Each of the 27 tape lanes in our machine needs a spring under the tape. It presses the tape up against two bridges, so that parts are picked at a constant height, and brakes it between pulls. Aim for 3.5 N.

In mm, x runs with the tape from the lane's entry, y back from the tape's middle, z up from the lane's floor. The bridges cover x 11 to 29 and x 54 onwards, with undersides at z 18.5. The tape is 0.8 thick. Beyond x 54 it curves down at a radius of 25.

The floor has a hole for an M3 screw at x 5. The narrowest track is 8.4 wide at the tape and 8.1 at the floor, with 0.6 corner radii. Between the bridges a 1.3 mm pin comes down through the tape at y 2.25, or further back in wider lanes, as low as z 15.5.

Dry, dusty with paper. 16,200 a year.

At 16,200 a year the spring is blanked and formed from 0.4 mm strip. The strip is hard 301: with 3.5 N midway between the bridges, the root at x 9 sees 3.5 N x 32.5 mm / 0.181 mm³ = about 630 MPa, which would bend soft strip for good.

A flat foot with a 3.4 mm hole lies under the screw. From there the leaf climbs to a crown that is level from about x 30 to x 54, which carries the tape across nearly the whole opening between the bridges. The end then dips 3 mm, out of the way of the tape as it curves down.

The foot is 6.8 mm wide, so it lies flat between the floor's corner radii. From x 20 the rear edge is cut back to y 1.25, which leaves 0.35 mm beside the pin.

This is the shape under the tape. The root is formed 11° steeper than that and the knee at x 28 is formed 9° flatter, so the free crown tilts up by 20° and its middle stands about 8 mm higher. Pressing it down to level gives about 3.5 N.

CAD program (build123d, mm):

```python
"""Tape leaf spring. As it sits under a tape; it brakes the tape between two pulls of the pin."""

import math
from build123d import *

UP = (0, 0, 1)
RIGHT = (1, 0, 0)
BACK = (0, 1, 0)
CUT = Mode.SUBTRACT
CLEARANCE = {2: 2.4, 3: 3.4, 4: 4.5, 5: 5.5}
WORK_H = 21  # the tape's top above the lane's underside
TAPES = [8] * 20 + [12] * 4 + [16] * 2 + [24]
LANE_L = 70
LANE_FLOOR = 2.5
LANE_SCREW = 5
TAPE_T = 0.8
LEAF_T = 0.4
LEAF_W = 6.8
SPROCKET_EDGE = 1.75
SPROCKET_Y = TAPES[0] / 2 - SPROCKET_EDGE
CENTRE = [(0, 0)]


def outline(corners):
    """A face through corners (u, v), or (u, v, radius) where they are rounded."""
    face = Face(Wire.make_polygon([c[:2] for c in corners]))
    face = face if face.normal_at().Z > 0 else Face(Wire.make_polygon([c[:2] for c in corners[::-1]]))
    for u, v, radius in (c for c in corners if len(c) > 2):
        face = face.fillet_2d(radius, [face.vertices().sort_by_distance((u, v, 0))[0]])
    return face


def folded(path, t):
    """The section of bent sheet that lies to the left of a path; bends have the path's radius, or one thickness inside."""
    ways = [(Vector(b[:2]) - Vector(a[:2])).normalized() for a, b in zip(path, path[1:])]
    near, far = [], []
    for corner, before, after in zip(path, [ways[0], *ways], [*ways, ways[-1]]):
        mitre = Vector(-before.Y - after.Y, before.X + after.X) * (t / (1 + before.dot(after)))
        near.append(corner[:2])
        far.append((corner[0] + mitre.X, corner[1] + mitre.Y))
        if abs(turn := before.cross(after).Z) > 1e-6:
            radius = corner[2] if len(corner) > 2 else 2 * t if turn > 0 else t
            near[-1] += (radius,)
            far[-1] += (radius - math.copysign(t, turn),)
    return outline(near + far[::-1])


def prism(axis, section, start, end, mode=Mode.ADD):
    """Extrudes a section along x (drawn in y, z), along y (drawn in x, z) or along z."""
    plane, way = {"x": (Plane.YZ, RIGHT), "y": (Plane.XZ, BACK), "z": (Plane.XY, UP)}[axis]
    extrude(Pos(Vector(way) * start) * plane.location * section, amount=end - start, dir=way, mode=mode)


def block(x0, x1, y0, y1, z0, z1, mode=Mode.ADD):
    with Locations(((x0 + x1) / 2, (y0 + y1) / 2, (z0 + z1) / 2)):
        Box(abs(x1 - x0), abs(y1 - y0), abs(z1 - z0), mode=mode)


def rod(d, start, end, mode=Mode.ADD, axis="z", at=CENTRE):
    """Round bosses or bores along an axis."""
    middle = (start + end) / 2
    with Locations(*[{"x": (middle, u, v), "y": (u, middle, v), "z": (u, v, middle)}[axis] for u, v in at]):
        Cylinder(d / 2, abs(end - start), rotation={"x": (0, 90, 0), "y": (90, 0, 0), "z": (0, 0, 0)}[axis], mode=mode)


crown = WORK_H - LANE_FLOOR - TAPE_T - LEAF_T
with BuildPart() as part:
    prism("y", folded([(0.5, 0), (10, 0, 2.4), (28, crown, 6), (55, crown, 4), (60, crown - 3)], LEAF_T), -LEAF_W / 2, LEAF_W / 2)
    block(20, LANE_L, SPROCKET_Y - 1, LEAF_W, 0, WORK_H, CUT)  # clears the drag pin
    rod(CLEARANCE[3], 0, LEAF_T, CUT, at=[(LANE_SCREW, 0)])

result = part.part
```
